Two of these members close the short ends of the trim round an aquarium's rim, 2,000 a year. They meet the long members at square corners. All joints are in plain view, and brushed metal is wanted.

Take the top of the glass as zero height. The end wall is 12 mm thick and the tank 594 mm wide; the trim is 600 mm wide outside, so it stands 3 mm outside the glass. The waterline, 30 mm down, must be hidden. The covers' top is at +45 mm, and the trim ends level with it.

The covers rest on ledges at +23 mm along the long sides; here, a ledge at the same height must catch a cover that slips off one of them. Two lamps also lay an end bracket there, 60 mm wide, reaching to 3 mm from the trim's outer face. A lamp weighs 1.9 kg. Metal must not touch the glass. Warm, wet air rises against the inside all day.

One aluminium extrusion does all three jobs. Its face is 80 mm high and 2 mm thick, and runs from 35 mm below the glass edge to the covers' top, so it hides the waterline by 5 mm.

Behind the face sits a hollow rib, 16 mm deep overall and 22 mm high. Its top is the ledge, where a lamp bracket finds 13 mm of support. Its underside stays 1 mm above the glass, which leaves room for a soft bedding. The face clears the glass by 1 mm as well.

The rib's 12 × 18 mm chamber can take a key at each corner, so no screw shows. All walls are 2 mm, so the section cools evenly and comes out straight. The bar is sawn at 45° at both ends, 600 mm over the points, then brushed and anodised against the damp.

The model, in FreeCAD:

```python
"""End frame. z = 0 is the face's lower edge, 35 mm below the top of the glass; y = 0 is the outer face.

HEIGHT and RIM_Z (the top of the glass) are measured from the floor.
"""

import FreeCAD as App
import Part
from FreeCAD import Vector

DEPTH = 600
HEIGHT = 1420
WALL = 2
FRAME_H = 80
TAPE = 1
CHAMBER_W = 12
COVER_H = 22
RIM_Z = 1375
FRAME_Z = HEIGHT - FRAME_H
CHAMBER_Z = RIM_Z + TAPE + WALL - FRAME_Z
CHAMBER_H = FRAME_H - COVER_H - WALL - CHAMBER_Z

length = DEPTH

section = [
    (0, 0),
    (WALL, 0),
    (WALL, CHAMBER_Z - WALL),
    (CHAMBER_W + 2 * WALL, CHAMBER_Z - WALL),
    (CHAMBER_W + 2 * WALL, CHAMBER_Z + CHAMBER_H + WALL),
    (WALL, CHAMBER_Z + CHAMBER_H + WALL),
    (WALL, FRAME_H),
    (0, FRAME_H),
    (0, 0),
]
outline = Part.makePolygon([Vector(-length / 2, y, z) for y, z in section])
chamber = Part.makeBox(
    length, CHAMBER_W, CHAMBER_H, Vector(-length / 2, WALL, CHAMBER_Z)
)

# 45 degree mitres at both ends
triangle = Part.makePolygon(
    [
        Vector(-length / 2, 0, 0),
        Vector(length / 2, 0, 0),
        Vector(0, length / 2, 0),
        Vector(-length / 2, 0, 0),
    ]
)
mitre = Part.Face(triangle).extrude(Vector(0, 0, FRAME_H))

rail = Part.Face(outline).extrude(Vector(length, 0, 0)).cut(chamber).common(mitre)

result = rail
Part.show(result)
```
